- Job: carries a driven rear wheel of a 59 kg tracked robot and brings it the chain's torque.
- Datum: outer face of the hull's side, z positive outward.
- Two 6004 bearings (20 x 42 x 12), at z -5 to 7 and 35 to 47. Their outer rings are held in the housing; the axle must be located by the inner rings.
- Lip seal for a 20 mm shaft at z 50 to 57.
- Wheel hub: bore 17, 5 mm keyway, z 68 to 98. The wheel must come off from outside with one spanner.
- Sprocket: bore 20, 6 mm keyway, hub from z -37 to -17, chain plane at -20.
- Peak torque 50 N m; chain pull 1,730 N.
- At the wheel's middle, z 83: 940 N vertical on landing and 1,050 N horizontal from the track.
- Mud and water outside the seal.
- 300 a year.

The wheel overhangs the outer bearing's middle by 42 mm. The two loads combine to 1,410 N, so the 20 mm journal sees 59 N m, or 75 MPa. At its shoulder the 17 mm wheel seat sees 44 MPa in bending and, at the peak, 52 MPa in torsion. C45 carries both with room for the keyseats' notch effect.

The axle is turned from bar. A 25 mm collar fills the space from z 7 to 35, so each bearing is pressed on from its own end and both inner rings locate the shaft. The journals are ground to 20.01 mm for a light press fit, and the outer one also gives the seal its running surface. C45 from the bar would be too soft for that: it has about 200 HB, a lip seal with mud outside wants at least 55 HRC, and the lip would wear a groove and leak. So the axle is induction-hardened to 55 to 60 HRC, about 1 mm deep, from z 49 to 59, ahead of the grinding. The journals are masked when the axle is zinc-plated: zinc would spoil their fit and wear off under the lip.

Closed keyseats, 22 mm long for the wheel and 16 mm for the sprocket, keep the keys from sliding out. The shaft stops at z 97.5, half a millimetre inside the hub, so that a washer under one M8 screw clamps the wheel and not the shaft's end. The thread for it is 17 mm deep.

The part in build123d (millimetres):

```python
"""Drive axle."""

import math
from build123d import *

X, Y, Z = Vector(1, 0, 0), Vector(0, 1, 0), Vector(0, 0, 1)
CUT, HERE = Mode.SUBTRACT, Location()
LEAD_IN = 0.5  # chamfer on seats, spigots and shaft ends
K5 = 0.01
TRACK_Y = 186
AXLE_D = 20
WHEEL_SEAT_D = 17
WHEEL_HUB_L = 30
DRIVE_BEARING_AT = (-5, 35)
AXLE_TAIL = -38
SPROCKET_KEY_AT = -28
HULL_Y = 103
BEARINGS = {"6004": (20, 42, 12), "F6902": (15, 28, 7), "F6903": (17, 30, 7), "6702": (15, 21, 4), "6804": (20, 32, 7), "6806": (30, 42, 7)}
AXES = {"X": X, "Y": Y, "Z": Z}
PITCH = {2: 0.4, 3: 0.5, 4: 0.7, 5: 0.8, 6: 1, 8: 1.25}
TOP = (Align.CENTER, Align.CENTER, Align.MAX)


def both(half, middle=0):
    return middle - half, middle + half


def across(axis, at):
    """The sketch plane square to an axis; its coordinates are the other two, in the order x, y, z."""
    return {"X": Plane.YZ.offset(at), "Y": Plane.XZ.offset(-at), "Z": Plane.XY.offset(at)}[axis]


def outline(*corners):
    """A polygon through (x, y) or, rounded, (x, y, radius)."""
    ends, edges = [], []
    for before, here, after in zip(corners[-1:] + corners[:-1], corners, corners[1:] + corners[:1]):
        p, r = Vector(here[:2]), here[2] if len(here) > 2 else 0
        a, b = (Vector(before[:2]) - p).normalized(), (Vector(after[:2]) - p).normalized()
        half = math.radians(a.get_angle(b)) / 2
        ends.append((p + a * r / math.tan(half), p + b * r / math.tan(half)))
        if r:
            edges.append(Edge.make_three_point_arc(ends[-1][0], p + (a + b).normalized() * r * (1 / math.sin(half) - 1), ends[-1][1]))
    edges += [Edge.make_line(p[1], q[0]) for p, q in zip(ends, ends[1:] + ends[:1]) if (p[1] - q[0]).length > 1e-6]
    face = Face(Wire(edges))
    return face if face.normal_at().Z > 0 else -face


def oblong(a, b, r=0):
    return outline((a[0], b[0], r), (a[1], b[0], r), (a[1], b[1], r), (a[0], b[1], r))


def slab(face, axis, span, mode=Mode.ADD):
    """Extrudes an outline along an axis, from one coordinate to another."""
    extrude(across(axis, min(span)) * face, abs(span[1] - span[0]), dir=AXES[axis], mode=mode)


def lathe(*corners, at=HERE, mode=Mode.ADD):
    """Revolves a half section about z: corners (diameter, z) or, chamfered, (diameter, z, chamfer)."""
    points = []
    for before, here, after in zip(corners[-1:] + corners[:-1], corners, corners[1:] + corners[:1]):
        p = Vector(here[0] / 2, here[1])
        points += [p + (Vector(q[0] / 2, q[1]) - p).normalized() * here[2] for q in (before, after)] if len(here) > 2 else [p]
    add(at * Solid.revolve(Plane.XZ * Face(Wire.make_polygon(points)), 360, Axis.Z), mode=mode)


def holes(d, depth, places):
    with Locations(*places):
        Cylinder(d / 2, depth, align=TOP, mode=CUT)


def thread(d, depth, places):
    """Blind tapped holes, with the drill's run-out under the thread."""
    holes(d, depth, places)
    holes(d - PITCH[d], depth + 2 * PITCH[d], places)


def keyseat(d, width, length, z):
    """A closed keyway on the +x side of a shaft, to DIN 6885."""
    slab(oblong(both(width / 2), both(length / 2, z), width / 2), "X", (d / 2 - key_depth(width), d), CUT)


def key_depth(width):
    return {2: 1.2, 3: 1.8, 5: 3, 6: 3.5}[width]


REAR_SEAT = TRACK_Y - WHEEL_HUB_L / 2 - HULL_Y
tail = AXLE_TAIL
bearings = DRIVE_BEARING_AT
shoulder = REAR_SEAT
driven = True

collar, end, d = (bearings[0] + BEARINGS["6004"][2], bearings[1]), shoulder + WHEEL_HUB_L - 0.5, AXLE_D + K5
with BuildPart() as shaft:  # induction-hardened to 55 to 60 HRC from z 49 to 59, under the seal's lip, before the journals are ground
    lathe((0, tail), (d, tail, 1), (d, collar[0]), (25, collar[0]), (25, collar[1]), (d, collar[1]), (d, shoulder, LEAD_IN), (WHEEL_SEAT_D - 0.02, shoulder), (WHEEL_SEAT_D - 0.02, end, LEAD_IN), (0, end))
    thread(8, 17, [Pos(0, 0, end)])
    keyseat(WHEEL_SEAT_D, 5, 22, shoulder + WHEEL_HUB_L / 2 - 1)
    if driven:
        keyseat(AXLE_D, 6, 16, SPROCKET_KEY_AT + 1)

result = shaft.part
```
